Each leg of a 25 kg drone plugs into a socket under the belly. The leg is a 25 x 1 mm tube that leans 18.5°, its foot outboard.

Datum is the point where the leg's axis meets the flat mounting face; x is outboard on that face. The leg's upper end lies 14 mm down the axis, and an M4 bolt crosses it 40 mm down, parallel to the aircraft's length. Four M4 screws come from above, square to the face, at x = -7.5 and 10.5, y = ±16.5. They reach 6 mm below it.

On a hard landing the leg pushes up its axis with 540 N, and 180 N sideways at its foot, 413 mm from the datum. The leg must be replaceable in the field. Production is 120 a year.

Nearly everything here is round about the leg's axis; only the mounting face is tilted. So the socket is turned and bored from 6061-T6 bar, and its flange is then milled at 18.5° and tapped in the same tilted jaws.

The sleeve is 30 mm outside and 25.15 mm inside, a sliding fit for the leg. It reaches 58 mm down the axis and so grips 44 mm of tube. At its mouth the bending moment is 180 N x 0.355 m = 64 N m, which the grip takes as a couple of about 1.5 kN.

The leg's end bears on a shoulder where the bore narrows to 22 mm. The 540 N therefore goes into solid metal, and the cross bolt only keeps the leg in. The 46 mm flange is thinnest outboard, yet the M4 threads there still have 7 mm of depth and end blind.

The model, in CadQuery:

```python
"""Leg socket. z = 0 where the leg's axis meets the deck; the flange is cut to the leg's lean."""

import math

import cadquery as cq

SIDES = (1, -1)
PITCH = {4: 0.7}
CLEAR = {4: 4.3}
LEAD_IN = 0.4


def corners(half_x, half_y, x=0, y=0):
    return [(x + a * half_x, y + b * half_y) for a in SIDES for b in SIDES]


LEG_LEAN = 18.5
LEG_D = 25
SOCKET_D, SOCKET_FLANGE, SOCKET_SEAT, SOCKET_LONG, SOCKET_BORE, LEG_BOLT_AT = 30, 46, 14, 58, 22, 40
SOCKET_SHIFT, SOCKET_PATTERN, SOCKET_THREAD = 1.5, corners(9, 16.5), 7
SOCKET_SCREWS = [(x + SOCKET_SHIFT, y) for x, y in SOCKET_PATTERN]


def turned(profile):
    """A body of revolution from (radius, length) corners, about Z."""
    return cq.Workplane("XZ").polyline(profile).close().revolve(360, (0, 0), (0, 1))


def tapped(d, depth):
    """A blind thread, with its core drilled three pitches deeper."""
    core = d - PITCH[d]
    end = depth + 3 * PITCH[d]
    return turned([(0, 0), (d / 2, 0), (d / 2, -depth), (core / 2, -depth), (core / 2, -end), (0, -end - 0.3 * core)])


SOCKET_FIT = LEG_D + 0.15

lean = math.radians(LEG_LEAN)
deck = cq.Plane(
    origin=(0, 0, 0),
    xDir=(math.cos(lean), 0, -math.sin(lean)),
    normal=(math.sin(lean), 0, math.cos(lean)),
)

part = turned([
    (SOCKET_BORE / 2, 9),
    (SOCKET_FLANGE / 2, 9),
    (SOCKET_FLANGE / 2, -SOCKET_SEAT),
    (SOCKET_D / 2, -SOCKET_SEAT),
    (SOCKET_D / 2, LEAD_IN - SOCKET_LONG),
    (SOCKET_D / 2 - LEAD_IN, -SOCKET_LONG),
    (SOCKET_FIT / 2 + LEAD_IN, -SOCKET_LONG),
    (SOCKET_FIT / 2, LEAD_IN - SOCKET_LONG),
    (SOCKET_FIT / 2, -SOCKET_SEAT),
    (SOCKET_BORE / 2, -SOCKET_SEAT),
])
part = part.cut(cq.Workplane(deck).rect(100, 100).extrude(50))

thread = tapped(4, SOCKET_THREAD).val()
part = (
    part.copyWorkplane(cq.Workplane(deck))
    .pushPoints(SOCKET_SCREWS)
    .cutEach(lambda loc: thread.moved(loc), True)
)

bolt = cq.Workplane("XZ").center(0, -LEG_BOLT_AT).circle(CLEAR[4] / 2).extrude(SOCKET_D, both=True)
result = part.cut(bolt)
```
